This part closes the front of a picture-tube monitor and frames its picture. Positions are from the tube's axis and the front plane. The glass is 560 × 432 mm over its edges, its face an upright cylinder of 1,500 mm radius, nearest 10 mm back, lit over 508 × 381 mm; nothing may touch it. The cabinet's 653 × 503 mm edge lies 42 mm back, with a 5 mm tongue set in 2.1 mm. Its 4 mm tapping screws come from behind at x = 0 and ±200, z = ±234, out of faces 26 mm back.

Key units 41.6 wide, 423.4 high and 30 mm deep sit at x = ±305.1. Their screws are ±10 and ±198 mm from centre, and an 18 mm passage for the harness is needed at z = −64. At z = 125 on the right a 4 mm switch shaft needs guiding, and a 2 N spring round it needs a seat 30 mm back. Flame class V-0 applies; 20,000 a year.

One injection moulding in ABS V0 can frame the glass, seat the keys and form the outside. The wall is 3.5 mm with 0.6° of draft.

The mask slopes inward from 544 × 424 mm at the front toward 516 × 388 mm at 33 mm depth, and its rear edge follows the glass 2 mm clear. Because the glass is nearest in the middle, the mask ends early there. The opening is 415 mm high at that place and shows a strip of unlit glass above and below the picture.

The key seats are open at the outer sides, so the units complete the monitor's sides. At the floor, 30 mm back, 0.6 mm is left beside each unit and 0.3 mm above and below. The floor has the screw holes and the harness hole, and on the right a 4.6 mm hole that guides the shaft and stops the spring. Six 8.5 mm bosses take the cabinet's screws. The rim is thinned to 1.8 mm to receive the tongue with 0.3 mm play.

CAD program (FreeCAD, mm):

```python
"""Bezel."""

import math
import FreeCAD as App
import Part
from FreeCAD import Vector

WIDTH, HEIGHT = 653, 503
CORNER, WALL, DRAFT = 5, 3.5, 0.6
BLEND = WALL / 2  # radius in the corners where walls meet
BEZEL_Y = 42
MOUTH, PICTURE, MASK_Y = (544, 424), (516, 388), 33  # the bezel's mask, at the front and at the glass
GLASS_GAP = 2  # between mask and glass
LIP = 5  # length of the cabinet's tongue
RECESS_X, RECESS_H, RECESS_Y = 283.7, 424, 30  # seats of the key units, with room beside them for the gate's vestige
SEAT_BLEND = 1.2
BEZEL_SCREWS = [(x, z) for x in (-200, 0, 200) for z in (-234, 234)]
BEZEL_BOSS_Y = 26
FACE_Y, FACE_R = 10, 1500
UNIT_X = 305.1
UNIT_SCREWS = [(x, z) for x in (-10, 10) for z in (-198, 198)]
KEY_PITCH = 24
KEYS_Z = -40
HARNESS_D = 18
POWER_Z = 125


def both_sides(places):
    return [(side * x, z) for side in (1, -1) for x, z in places]


def less(size, wall):
    return size[0] - 2 * wall, size[1] - 2 * wall


def copies(solid, places):
    """The solid at each place, given as x and z."""
    return [solid.translated(Vector(x, 0, z)) for x, z in places]


def rounded_rectangle(y, size, corner):
    """Wire of a rounded rectangle at depth y, centred on the y axis."""
    x, z = size[0] / 2, size[1] / 2
    a, b = x - corner, z - corner
    m = corner * math.sqrt(0.5)
    arcs = [
        Part.Arc(Vector(x, y, b), Vector(a + m, y, b + m), Vector(a, y, z)),
        Part.Arc(Vector(-a, y, z), Vector(-a - m, y, b + m), Vector(-x, y, b)),
        Part.Arc(Vector(-x, y, -b), Vector(-a - m, y, -b - m), Vector(-a, y, -z)),
        Part.Arc(Vector(a, y, -z), Vector(a + m, y, -b - m), Vector(x, y, -b)),
    ]
    edges = []
    for arc, following in zip(arcs, arcs[1:] + arcs[:1]):
        edges.append(arc.toShape())
        edges.append(Part.LineSegment(arc.EndPoint, following.StartPoint).toShape())
    return Part.Wire(edges)


def flare(*sections):
    """Straight flanks between rounded rectangles, each given as depth, size and corner."""
    return Part.makeLoft([rounded_rectangle(*section) for section in sections], True, True)


def front_edges(shape):
    """Edges of the face with the least y."""
    return min(shape.Faces, key=lambda face: face.CenterOfMass.y).Edges


def back_edges(shape):
    """Edges of the face with the greatest y."""
    return max(shape.Faces, key=lambda face: face.CenterOfMass.y).Edges


def block(y0, y1, size, corner, draft=DRAFT, blend=0):
    """Rounded block of that size at depth y0, narrowing toward y1, where its edges are rounded by blend."""
    inset = abs(y1 - y0) * math.tan(math.radians(draft))
    body = flare((y0, size, corner), (y1, less(size, inset), corner - inset))
    if blend:
        body = body.makeFillet(blend, back_edges(body))
    return body


def pins(y0, y1, d, places):
    """Round bosses or cores of diameter d at depth y0, narrowing toward y1."""
    length = abs(y1 - y0)
    tip = d / 2 - length * math.tan(math.radians(DRAFT))
    cone = Part.makeCone(d / 2, tip, length, Vector(0, y0, 0), Vector(0, y1 - y0, 0))
    return copies(cone, places)


def behind_face(gap):
    """All that lies behind the tube's cylindrical face, and gap in front of it."""
    return Part.makeCylinder(FACE_R + gap, HEIGHT, Vector(0, FACE_Y + FACE_R, -HEIGHT / 2))


def mask(wall):
    """The funnel from the bezel's front down to the glass, grown by wall."""
    return flare((0, less(MOUTH, -wall), 4 + wall), (MASK_Y, less(PICTURE, -wall), 10 + wall))


def over_seat(edge):
    """Whether the edge is one where a seat's walls run out through the side of the room."""
    c = edge.CenterOfMass
    return abs(c.x) > WIDTH / 2 - WALL - 1 and WALL + 0.5 < c.y < rim_y - 1 and abs(c.z) < RECESS_H / 2 + 8


rim_y, seat = BEZEL_Y - 1, 60
seats = both_sides([(RECESS_X + seat / 2, 0)])

room = block(rim_y, WALL, less((WIDTH, HEIGHT), WALL), 2.5)
seat_walls = block(0, RECESS_Y + WALL, less((seat, RECESS_H), -WALL - 0.3), 5.5, blend=SEAT_BLEND + WALL)
room = room.cut(copies(seat_walls, seats))
room = room.makeFillet(BLEND, [edge for edge in room.Edges if over_seat(edge)])
room = room.cut(mask(WALL))
room = room.makeFillet(BLEND, front_edges(room))

bezel = block(rim_y, 0, (WIDTH, HEIGHT), CORNER)
bezel = bezel.makeFillet(2, front_edges(bezel))
bezel = bezel.cut(room)
bezel = bezel.cut(copies(block(0, RECESS_Y, less((seat, RECESS_H), -0.3), 2, blend=SEAT_BLEND), seats))
bezel = bezel.cut(mask(0))
glass = behind_face(GLASS_GAP).common(block(0, BEZEL_Y, (2 * RECESS_X - 9, MOUTH[1] + 12), 4, draft=0))
bezel = bezel.cut(glass)
bezel = bezel.cut(block(rim_y, BEZEL_Y - LIP - 0.3, less((WIDTH, HEIGHT), 1.8), 3.2))
bezel = bezel.fuse(pins(WALL, BEZEL_BOSS_Y, 8.5, BEZEL_SCREWS))
bezel = bezel.cut(pins(BEZEL_BOSS_Y, WALL - 1, 3.3, BEZEL_SCREWS))
for d, places in ((3.4, both_sides([(UNIT_X + x, z) for x, z in UNIT_SCREWS])),
                  (HARNESS_D, both_sides([(UNIT_X, KEYS_Z - KEY_PITCH)])),
                  (4.6, [(UNIT_X, POWER_Z)])):  # guides the switch shaft
    bezel = bezel.cut(pins(RECESS_Y, RECESS_Y + WALL, d, places))

result = bezel
Part.show(result)
```
